- A small cover on a robot's connector plate that carries the encoders' battery board, so that both come out together.
- It closes an opening of 70 x 78 mm, on a 2 mm rubber gasket. The plate round it is 4 mm steel.
- Free field from the opening's centre: 49 mm to each side, 53 above and 57 below.
- The board is 64 x 72 x 1.6 mm, with 3.2 mm holes at 54 x 62. It hangs inside, parallel to the cover, and needs at least 5 mm behind it for soldered ends.
- Load: the board with two AA cells, and transport shocks.
- Opened by hand tools every year or so, in dusty halls.
- 120 a year.

A flat sheet is enough: DC01, 2 mm thick, 92 x 96 mm with R5 corners. It overlaps the opening by 11 mm at the sides and 9 above and below, and stays within the free field.

Four M4 screws sit in the middle of the side strips, 81 mm apart across and 60 up, so they clear both the opening and the sheet's edge.

The board hangs on four press-in M3 standoffs, 10 mm long and flush outside, which holds it 8 mm off the sheet. It then passes the opening with 3 mm to spare all round. Their threads run right through, so the outer ends need a drop of sealant against dust.

The blank is laser-cut and tumbled. The 4.2 mm standoff holes are reamed afterwards, since tumbling would round the edges that grip.

The part in build123d (millimetres):

```python
"""Battery hatch."""

import math
from typing import NamedTuple
from build123d import *

PITCH = {3: 0.5, 4: 0.7, 5: 0.8, 6: 1, 8: 1.25, 10: 1.5, 12: 1.75, 16: 2, 20: 2.5, 24: 3}
CLEARANCE = {3: 3.4, 4: 4.5, 5: 5.5, 6: 6.6, 8: 9, 10: 11, 12: 13.5, 16: 17.5, 20: 22}
UP = (0, 0, 1)
DOWN = (0, 0, -1)


def outline(points):
    """A closed wire through (u, v); a third number rounds that corner."""
    corners, edges = [], []
    for before, here, after in zip([points[-1], *points], points, [*points[1:], points[0]]):
        p = Vector(*here[:2])
        if len(here) < 3 or not here[2]:
            corners.append((p, None, p))
            continue
        a, b = (Vector(*before[:2]) - p).normalized(), (Vector(*after[:2]) - p).normalized()
        half = math.acos(a.dot(b)) / 2
        run, rise = here[2] / math.tan(half), here[2] / math.sin(half) - here[2]
        corners.append((p + a * run, p + (a + b).normalized() * rise, p + b * run))
    for (start, crown, end), following in zip(corners, [*corners[1:], corners[0]]):
        if crown is not None:
            edges.append(Edge.make_three_point_arc(start, crown, end))
        if (following[0] - end).length > 1e-6:
            edges.append(Edge.make_line(end, following[0]))
    return Wire(edges)


def sketch(points, plane=Plane.XY):
    return Face(outline(points)).moved(plane.location)


def oblong(u0, v0, u1, v1, radius=0):
    return [(u0, v0, radius), (u1, v0, radius), (u1, v1, radius), (u0, v1, radius)]


def centred(centre, size, radius):
    return oblong(centre[0] - size[0] / 2, centre[1] - size[1] / 2, centre[0] + size[0] / 2, centre[1] + size[1] / 2, radius)


def on_level(points, z):
    return [(x, y, z) for x, y in points]


def spun(profile, at=(0, 0, 0), axis=UP):
    """The profile (radius, height) turned about an axis."""
    with BuildPart() as part:
        revolve(sketch(profile, Plane.XZ), Axis.Z)
    return part.part.moved(Plane(at, z_dir=axis).location)


def cut(*shapes):
    add(list(shapes), mode=Mode.SUBTRACT)


class Holes(NamedTuple):
    """Drilled holes of one kind. A tapped one has d as its thread and depth as the thread's length."""

    name: str
    mouths: list
    along: tuple
    d: float
    depth: float
    tapped: bool = False
    through: bool = False
    sink: float = 0
    reamed: bool = False
    fine: float = 0  # the pitch, if it isn't the coarse one

    @property
    def pitch(self):
        return self.fine or PITCH[self.d]

    @property
    def drill(self):
        return round(self.d - self.pitch + 0.01, 1) if self.tapped else self.d

    @property
    def drilled(self):
        """The depth at the drill's full diameter."""
        return self.depth + (3 * self.pitch if self.tapped and not self.through else 0)


def hole_tools(kinds):
    tools = []
    for holes in kinds:
        r, core = holes.d / 2, holes.drill / 2
        mouth = [(holes.sink / 2, -1), (holes.sink / 2, 0), (r, holes.sink / 2 - r)] if holes.sink else [(r, -1)]
        step = [(core, holes.depth), (core, holes.drilled)] if holes.drilled > holes.depth else []
        end = [(0, holes.depth)] if holes.through else [(0, holes.drilled + 0.6 * core)]
        tool = spun([(0, -1), *mouth, (r, holes.depth), *step, *end])
        tools += [tool.moved(Plane(at, z_dir=holes.along).location) for at in holes.mouths]
    return tools


def drill(*kinds):
    cut(*hole_tools(kinds))


CORNERS = [(sx, sy) for sx in (-1, 1) for sy in (-1, 1)]
HATCH = 2
HATCH_SIZE = (92, 96)
HATCH_SCREWS = [(sx * 40.5, sy * 30) for sx, sy in CORNERS]
BOARD_SCREWS = [(sx * 27, sy * 31) for sx, sy in CORNERS]
STANDOFF_D = 4.2
HATCH_SEATS = [Holes("standoffs", on_level(BOARD_SCREWS, HATCH), DOWN, STANDOFF_D, HATCH, through=True, reamed=True)]
HATCH_OUTLINE, HATCH_HOLES = centred((0, 0), HATCH_SIZE, 5), [(CLEARANCE[4], HATCH_SCREWS)]
shape = HATCH_OUTLINE
thickness = HATCH
windows = ()
holes = HATCH_HOLES
drilled = HATCH_SEATS

with BuildPart() as piece:
    extrude(sketch(shape), amount=thickness, dir=UP)
    for window in windows:
        extrude(sketch(window), amount=thickness, dir=UP, mode=Mode.SUBTRACT)
    for d, places in holes:
        with Locations(*places):
            Hole(d / 2)
    if drilled:
        drill(*drilled)

result = piece.part
```
